When a loaded rack shelf is pushed home, a buffer at the rear of each slide takes the blow and then keeps the shelf shut.

- It sits on the slide's flat web and is held by an upright steel tab: 12 mm wide, 7 mm high, 1.2 mm thick. Each edge of the tab has a round notch of 3 mm diameter, 0.6 mm deep, centred 4.3 mm above the web. A rounded gusset, 7 mm wide, fills the front of the tab's bend and reaches 5 mm up the tab and 5 mm forward along the web.
- The middle member arrives from the front and must stop 9.6 mm ahead of the tab's centre. Its rib strikes between 4.4 and 5.9 mm above the web.
- The inner member's two legs, 19.8 mm apart, pass along the sides and must be gripped. Its web passes 8.8 mm above.
- Energy: 1.1 J a slide.
- The whole shelf, on two slides, should release at 15 to 50 N.
- Fitted by hand, 20,000 a year.

One rubber block can do both jobs, cushioning and gripping. I press it in NBR, 12 mm long and 8.5 mm high, so it passes 0.3 mm under the inner member's web.

It is 20.4 mm wide, so the legs squeeze it by 0.6 mm and friction holds the shelf shut. The upright corners are rounded by 2 mm to lead the legs on. Whether the release force falls within 15 to 50 N must be tested.

The tab's slot lies toward the rear, which leaves 9 mm of rubber in front of the tab to take the blow. At the gusset's foot, below the rib, only 2 mm is left, as a small arch is cut 2 mm deep into the foot of the block's front face. Inside the slot two round barbs fill the notches in the tab's edges, so the block is pushed on and stays without glue. A pocket at the slot's foot makes room for the gusset. The mould parts just under the rounded top, and the barbs are small enough to strip off the core.

CAD program (CadQuery, mm):

```python
"""Bumper. The origin lies on the web, at the middle of the block's front face and 9.6 mm ahead of the tab's centre; x runs to the rear, z up.
BARB_Z counts from the web's underside."""

from math import cos, radians
import cadquery as cq

SLIDE_H = 40  # height of the slide's section, across the bumper
OUTER_L = 500
MIDDLE_L = 482
OUTER_T, RAIL_T = 1.21, 1.52  # 18 gauge outside, 16 gauge for the members that run out
OUTER_R = 1
BALL = 3  # graded to each lot of raceways
RACE_R = BALL / 2 + 0.03
RACE_ANGLE = 20
REAR_TAB_W, REAR_TAB_H = 12, 7
DART_R = 3.5  # a gusset pressed into the rear tab's bend, under the bumper
BARB, BARB_D, BARB_Z = 0.6, 3, 5.5  # notches in the rear tab
BUMPER_L, BUMPER_H, BUMPER_LEAD, BUMPER_EDGE, BUMPER_ARCH = 12, 8.5, 2, 0.8, 4
GRIP = 0.6  # across the bumper
RACE_COS = cos(radians(RACE_ANGLE))
OUTER_ROW_Y = SLIDE_H / 2 - OUTER_T - RACE_R
INNER_ROW_Y = OUTER_ROW_Y - (2 * RACE_R + RAIL_T) * RACE_COS
MIDDLE_X = RAIL_T  # behind the inner member's flange
BUMPER_X = MIDDLE_X + MIDDLE_L
REAR_TAB_ARC = radians(90) * (OUTER_R + OUTER_T / 2)
REAR_TAB_ROOT = OUTER_L - REAR_TAB_ARC - (REAR_TAB_H - OUTER_R)
REAR_TAB_X = REAR_TAB_ROOT + OUTER_R + OUTER_T / 2
DART = cq.Plane(origin=(REAR_TAB_ROOT + OUTER_R, 0, OUTER_T), xDir=(1, 0, -1), normal=(1, 0, 1))
BARB_Y = (REAR_TAB_W + BARB_D) / 2 - BARB
BOTH = (1, -1)


def gusset():
    """What stands of the dart inside the rear tab's bend."""
    inside = (
        cq.Workplane("XY", origin=DART.origin.toTuple())
        .box(REAR_TAB_H, REAR_TAB_W, REAR_TAB_H, centered=(False, True, False))
        .translate((-REAR_TAB_H, 0, 0))
    )
    return cq.Workplane(DART).circle(DART_R).extrude(2 * DART_R, both=True).intersect(inside)


width = 2 * (INNER_ROW_Y - RACE_R - RAIL_T) + GRIP  # the inner member's legs grip it and stay shut
bumper = (
    cq.Workplane("XY")
    .box(BUMPER_L, width, BUMPER_H, centered=(False, True, False))
    .edges("|Z")
    .fillet(BUMPER_LEAD)
    .faces(">Z")
    .edges()
    .fillet(BUMPER_EDGE)
)

# slot for the tab
tab_plane = cq.Workplane("YZ", origin=(REAR_TAB_X - BUMPER_X, 0, 0))
barbs = (
    tab_plane.pushPoints([(side * BARB_Y, BARB_Z - OUTER_T) for side in BOTH])
    .circle(BARB_D / 2)
    .extrude(OUTER_T, both=True)
)
slot = (
    tab_plane.center(0, REAR_TAB_H / 2)
    .rect(REAR_TAB_W, REAR_TAB_H)
    .extrude(OUTER_T / 2, both=True)
    .cut(barbs)
)

arch = cq.Workplane("XY").circle(BUMPER_ARCH / 2).extrude(BUMPER_ARCH / 2)

result = bumper.cut(slot).cut(gusset().translate((-BUMPER_X, 0, -OUTER_T))).cut(arch)
```
